Five propellers on each drone, ten a year, are each held on their motor by two M3 countersunk screws, 10 mm long and 12 mm apart, and something must spread the screws' grip over the carbon hub. The hub's outer face is the datum: it is 20 mm across, the hub is 4 mm thick, the motor's 4 mm shaft ends 0.5 mm below the face, and the motor's threads begin under the hub and are 4 mm deep. The propellers turn at up to 7,400 rpm outdoors, lift pulls up to 30 N against the screws, and the strongest motor gives 0.9 N m, or 75 N across each screw.

A plain round disc is balanced by its shape, which matters at 7,400 rpm. It is turned and parted from 6061-T6 bar, drilled and countersunk in a jig, and anodised against the weather.

At 21 mm it covers the whole 20 mm hub and spreads the screws' grip on the carbon well past their heads, though it stays firmest round the two screws. The shaft ends below that face, so the underside can stay flat with no centre hole.

The thickness is 3 mm. The 90° countersinks, 6.8 mm across, go 1.7 mm deep and leave 1.3 mm of straight hole under the heads. With 3 mm of cap and 4 mm of hub, a 10 mm screw reaches 3 mm into the 4 mm thread and does not bottom.

The heads lie flush, and a 0.5 mm chamfer breaks the outer edge.

The model, in OpenSCAD:

```openscad
// Propeller cap.

$fn = 96;

SIDES = [1, -1];  // the two screws, one on each side of the axis
PROP_SCREW_PITCH = 12;
CAP_D = 21;
CAP_T = 3;
CAP_CHAMFER = 0.5;
CAP_SINK_D = 6.8;
M3_CLEAR = 3.4;
eps = 0.01;

// Through hole with a 90 degree countersink, its mouth at z = 0
module countersunk_hole(d, sink_d, depth) {
    sink_depth = (sink_d - d) / 2;
    translate([0, 0, -depth - eps])
        cylinder(h = depth + 2 * eps, d = d);
    translate([0, 0, -sink_depth])
        cylinder(h = sink_depth + eps, r1 = d / 2, r2 = sink_d / 2 + eps);
}

module cap() {
    difference() {
        rotate_extrude()
            polygon([
                [0, 0],
                [CAP_D / 2, 0],
                [CAP_D / 2, CAP_T - CAP_CHAMFER],
                [CAP_D / 2 - CAP_CHAMFER, CAP_T],
                [0, CAP_T]
            ]);
        for (s = SIDES)
            translate([s * PROP_SCREW_PITCH / 2, 0, CAP_T])
                countersunk_hole(M3_CLEAR, CAP_SINK_D, CAP_T);
    }
}

cap();
```
